A telescopic arm needs its sliding tube wiped clean of concrete dust where it enters the outer tube. The tube has to stay in place when the wiper is changed, so the wiper is one half of a frame and a second, equal piece closes the other side. That is 60 pieces a year.

The datum is the tube's centre. The tube is 125 × 99.6 over its milled faces; its corners keep the 25.4 radius of the original 127 × 101.6 section. The steel collar behind the wiper is eight-sided, 202 × 176.5, with an opening of 160 × 134.6. It has M6 threads at (±90, ±18) and (±40, ±78), with x along the 125 side. A steel plate clamps the wiper from outside; its opening stands 4 mm off the tube.

The tube slides 550 mm at up to 100 mm/s. Grease and some hydraulic oil reach the wiper.

Oil and grease rule out natural rubber, so the wiper is NBR. It is cut by laser from 3 mm sheet, because 60 flat pieces a year would not pay for a mould.

The opening follows the tube's section, corners included, but is 0.3 mm smaller on every side. Beyond the clamping plate's edge, a lip of 4.3 mm is free to bend outward. It presses lightly on the tube and gives way in both directions of travel. Inward, the collar alone would back the rubber only from its own opening outward, so along the tube's flat sides 17.8 mm of it could bend. That would make it dozens of times softer just as the tube slides in and brings the dust, and caked dust would lift it. So the clamping plate's designer is asked for two more of the same 3 mm steel plates, one between each half and the collar. With them the lip is 4.3 mm inward too, and the M6 × 16 screws still reach 7 mm into the collar's threads. The model doesn't have these two plates yet; they must be added before the wiper is made.

The frame is split straight across its middle, parallel to the 125 mm side. Each half has four 6.6 mm holes and comes off sideways with the tube in place. Both halves are the same piece, turned round. The outer edge matches the collar's eight sides, so the rubber is backed by steel round the screws and nothing stands out to be torn.

CAD program (build123d, mm):

```python
"""Wiper."""

import math
from build123d import *

T8 = 7.94
T13 = 12.7
CLEAR = {3: 3.2, 4: 4.5, 5: 5.5, 6: 6.6, 8: 9, 10: 11, 12: 13.5, 16: 17.5, 20: 22}
INNER = (127, 101.6)
INNER_WALL = T13
SKIM = 1
RUN = [size - 2 * SKIM for size in INNER]
PAD = (100, 50.8, 9.525)
PAD_PLAY = 0.05
ROOM = [size / 2 + PAD_PLAY + PAD[2] + T8 for size in RUN]
TUBE_CORNER = 38
COLLAR_RIM = 13
WIPER_T = 3
WIPER_GRIP = 0.3
WIPER_SCREWS = [(side * v, w) for v, w in ((90, 18), (40, 78)) for side in (-1, 1)]


def outline(corners):
    """A face through corners (x, y), or (x, y, radius) where they are rounded."""
    with BuildSketch() as sketch:
        with BuildLine():
            Polyline([c[:2] for c in corners], close=True)
        make_face()
        for x, y, radius in (c for c in corners if len(c) == 3):
            fillet(sketch.vertices().sort_by_distance((x, y, 0))[0], radius)
    return sketch.sketch


def holes(d, spots, plane=Plane.XY, depth=None):
    with Locations(plane), Locations(*spots):
        Hole(d / 2, depth)


CUT = Mode.SUBTRACT


def tube_room(more=0):
    """The inside of the outer tube, or a face that lies more outside it all round."""
    a, b, corner = ROOM[0] + more, ROOM[1] + more, TUBE_CORNER + more * (2 - math.sqrt(2))
    half = [(a - corner, -b), (a, corner - b), (a, b - corner), (a - corner, b)]
    return outline([(way * y, way * z, T8 + more) for way in (1, -1) for y, z in half])


t = WIPER_T
gap = -WIPER_GRIP

with BuildPart() as piece:
    extrude(tube_room(T8 + COLLAR_RIM), t)
    with BuildSketch():
        RectangleRounded(INNER[0] + 2 * gap, INNER[1] + 2 * gap, 2 * INNER_WALL + gap)
        Rectangle(RUN[0] + 2 * gap, RUN[1] + 2 * gap, mode=Mode.INTERSECT)
    extrude(amount=t, mode=CUT)
    split(bisect_by=Plane.ZX)
    holes(CLEAR[6], WIPER_SCREWS)

result = piece.part
```
